Cross member that carries the rear wheels of a 370 kg concrete screed robot. Two lie side by side, one ahead of the wheel axis and one behind it.

- Welds to the undersides of two lengthwise rails, each 30 mm wide, with middles 120 mm left and right of the centre line.
- Ends on two upright wheel plates whose inner faces stand 262 mm from the centre line. The wheel axis lies 170 mm below the rails.
- The member's own middle line runs 68 mm ahead of or behind that axis. The plate extends 28 mm beyond this line.
- Motors and gears fill the space up to 50 mm above the wheel axis.
- Worst load, shared by both members: 4 kN upward at one tyre, 425 mm from the centre line, with 175 N·m of drive torque in the plate.
- Wet slurry; painted after welding.
- 200 a year.

The load bends the member most where it crosses the rail's middle. Half of 4 kN at 305 mm gives 610 N·m. The drive torque acts as a couple over the 136 mm between the two members, 1.29 kN at 142 mm, and adds 183 N·m.

A 40 × 40 × 3 mm square tube in S235 sees about 165 MPa from the two together, against a yield of 235. Its flat top lies on the rails for a plain fillet weld. At 40 mm wide it leaves 8 mm of plate beyond it for the end weld, and it stays 80 mm above the gears.

The tube is sawn square to 524 mm, the distance between the plates. Welding shuts both ends, so a 4.5 mm hole in the middle of the underside lets hot air out. It faces down so that rain doesn't collect in it.

The part in OpenSCAD (millimetres):

```openscad
// Axle tube.

$fn = 96;

VENT = 4.5;  // in closed tubes
MOUNT_X = 270;
MOUNT_T = 8;
TUBE_WALL = 3;
AXLE_TUBE = 40;

module rounded_rectangle(width, height, r) {
    offset(r = r)
        square([width - 2 * r, height - 2 * r], center = true);
}

// Cold-formed rectangular tube.
module hollow_section(width, height, wall) {
    difference() {
        rounded_rectangle(width, height, 1.5 * wall);
        rounded_rectangle(width - 2 * wall, height - 2 * wall, 0.5 * wall);
    }
}

size = AXLE_TUBE;
length = 2 * (MOUNT_X - MOUNT_T);

difference() {
    rotate([90, 0, 90])
        linear_extrude(height = length, center = true)
            hollow_section(size, size, TUBE_WALL);
    translate([0, 0, -size])
        cylinder(d = VENT, h = size);
}
```
